- Front and sides of a robot's head; it holds a screen, camera, microphone and two speakers.
- Datum: the head's tilt axis, at its middle; y to the rear, z up.
- Display: 165 x 105 x 5.5 mm, centre at z 86.5; 155 x 99 must show. It is pressed forward from behind.
- Depth camera: its nose, 74.4 x 17.4 with round ends, looks out at z 151.5. Microphone at x -55, z 151.5.
- Speakers: 32 mm, one in each side, at y -6, z 89.
- Carrying yoke: under the head at z 29, with M3 screws at x ±11, y 0, which pass through the head's floor into inserts in the rear lid. A 5 mm harness enters beside it in a grommet for a 14 mm hole.
- A separate rear lid closes the head, with 2.9 mm tapping screws at x ±78, z 154.
- Keep 50 mm free behind the face for plugs.
- Head mass about 0.6 kg. Visible; 50 a year.

Face and sides are one box, open at the back, so the face has no seam. It is 178 wide, 138 high and 60 deep. That holds the display with its frame and the camera above it, and leaves 55 mm from face to lid. The display and the electronics on its back take 13.5 mm of this, so its plugs have 41.5. The harness bends furthest back, to 48 mm behind the face, within the 50 asked.

Walls are 2.5 mm. The screen's window is 155 x 99, so the face overlaps the display by 5 mm at the sides and 3 above and below. A rim 3 mm high, at the sides and below, locates the display with 0.2 mm of clearance and without screws.

Each speaker has 19 holes of 3 mm in a shallow round recess. Two posts run from the face to the lid and take its tapping screws; ribs tie them to the side walls.

Printed PA12 makes grilles, rim and posts in one go, which no mould could repay at 50 a year. It is painted black.

CAD program (build123d, mm):

```python
"""Head shell."""

import math
from build123d import *

CUT = Mode.SUBTRACT
SIDES = (1, -1)
CLEAR = {2.5: 2.9, 3: 3.4, 4: 4.5, 5: 5.5, 6: 6.6}  # ISO 273 clearance holes
GROMMET_HOLE = 14


def ring(d, count, first=0, centre=(0, 0)):
    """Points on a pitch circle."""
    turns = [math.radians(first + k * 360 / count) for k in range(count)]
    return [(centre[0] + d / 2 * math.cos(t), centre[1] + d / 2 * math.sin(t)) for t in turns]


def both(*points):
    """The points and their mirror images in the first coordinate."""
    return [(s * u, v) for s in SIDES for u, v in points]


def about(size, middle=0):
    return (middle - size / 2, middle + size / 2)


def times(side, span):
    return (side * span[0], side * span[1])


HEAD_W, HEAD_Y, HEAD_BOTTOM, HEAD_H, HEAD_WALL, HEAD_EDGE = 178, (-36, 24), 29, 138, 2.5, 5
HEAD_TOP = HEAD_BOTTOM + HEAD_H
SCREEN, SCREEN_Z = (155, 99), HEAD_BOTTOM + 57.5
EYE_WINDOW, EYE_Z, MICROPHONE_X = (75, 18), HEAD_TOP - 15.5, -55
SPEAKER_AT, GRILLE_D = (-6, HEAD_BOTTOM + 60), 32
YOKE_HOLES = both((11, 0))
DISPLAY = (165, 105, 5.5)
HEAD_SCREWS, HEAD_PORT = both((78, HEAD_TOP - 13)), (-30, 12)
PLANES = {"X": Plane.YZ, "Y": Plane.XZ, "Z": Plane.XY}  # sketch coordinates: (y, z), (x, z), (x, y)
WAYS = {"X": Vector(1, 0, 0), "Y": Vector(0, 1, 0), "Z": Vector(0, 0, 1)}
MIDDLE = [(0, 0)]


def plane(axis, at):
    return Plane(WAYS[axis] * at, PLANES[axis].x_dir, PLANES[axis].z_dir)


def pad(sketch, axis, span, mode=Mode.ADD):
    """Extrudes a sketch along an axis from span[0] to span[1]."""
    extrude(plane(axis, min(span)) * sketch.sketch, abs(span[1] - span[0]), WAYS[axis], mode=mode)


def oblong(u, v, r=0, mode=Mode.ADD):
    """A rectangle between two ranges, with corner radius r."""
    with Locations((sum(u) / 2, sum(v) / 2)):
        size = abs(u[1] - u[0]), abs(v[1] - v[0])
        RectangleRounded(*size, r, mode=mode) if r else Rectangle(*size, mode=mode)


def circles(d, points=MIDDLE, mode=Mode.ADD):
    with Locations(*points):
        Circle(d / 2, mode=mode)


def block(x, y, z, r=0, axis="Z", mode=Mode.ADD):
    """A block between three ranges; its edges along the axis have the radius r."""
    u, v, span = {"X": (y, z, x), "Y": (x, z, y), "Z": (x, y, z)}[axis]
    with BuildSketch() as outline:
        oblong(u, v, r)
    pad(outline, axis, span, mode)


def boss(axis, span, d, points=MIDDLE, mode=Mode.ADD):
    with BuildSketch() as outline:
        circles(d, points)
    pad(outline, axis, span, mode)


def drill(axis, span, d, points=MIDDLE):
    boss(axis, span, d, points, CUT)


HEAD_FRONT, HEAD_BACK = HEAD_Y[0] + HEAD_WALL, HEAD_Y[1] - HEAD_WALL  # the inner faces

front, side = (HEAD_Y[0], HEAD_FRONT), HEAD_W / 2
with BuildPart() as shell:
    block(about(HEAD_W), HEAD_Y, (HEAD_BOTTOM, HEAD_TOP), HEAD_EDGE, "Y")
    fillet(shell.faces().sort_by(Axis.Y)[0].edges(), 2)
    block(about(HEAD_W - 2 * HEAD_WALL), (HEAD_FRONT, HEAD_Y[1]), (HEAD_BOTTOM + HEAD_WALL, HEAD_TOP - HEAD_WALL), HEAD_EDGE - HEAD_WALL, "Y", CUT)
    block(about(DISPLAY[0] + 6), (HEAD_FRONT, HEAD_FRONT + 3), (HEAD_BOTTOM + 1, SCREEN_Z + DISPLAY[1] / 2 - 5), axis="Y")  # the display's seat
    block(about(DISPLAY[0] + 0.4), (HEAD_FRONT, HEAD_FRONT + 3), about(DISPLAY[1] + 0.4, SCREEN_Z), axis="Y", mode=CUT)
    with BuildSketch() as windows:
        oblong(about(SCREEN[0]), about(SCREEN[1], SCREEN_Z), 1)
        with Locations((0, EYE_Z)):
            SlotOverall(*EYE_WINDOW)
        circles(3, [(MICROPHONE_X, EYE_Z)])
    pad(windows, "Y", front, CUT)
    boss("Y", (HEAD_FRONT, HEAD_BACK), 9, HEAD_SCREWS)
    for x, z in HEAD_SCREWS:
        block((x + math.copysign(3, x), math.copysign(side - 1, x)), (HEAD_FRONT, HEAD_BACK), about(2, z))
    drill("Y", (HEAD_BACK, HEAD_BACK - 12), 2.3, HEAD_SCREWS)
    grille = [SPEAKER_AT, *ring(11, 6, 0, SPEAKER_AT), *ring(22, 12, 0, SPEAKER_AT)]
    for s in SIDES:
        drill("X", times(s, (side - 0.8, side)), GRILLE_D, [SPEAKER_AT])
        drill("X", times(s, (side - HEAD_WALL, side)), 3, grille)
    drill("Z", (HEAD_BOTTOM, HEAD_BOTTOM + HEAD_WALL), CLEAR[3], YOKE_HOLES)
    drill("Z", (HEAD_BOTTOM, HEAD_BOTTOM + HEAD_WALL), GROMMET_HOLE, [HEAD_PORT])  # way for the harness

result = shell.part
```
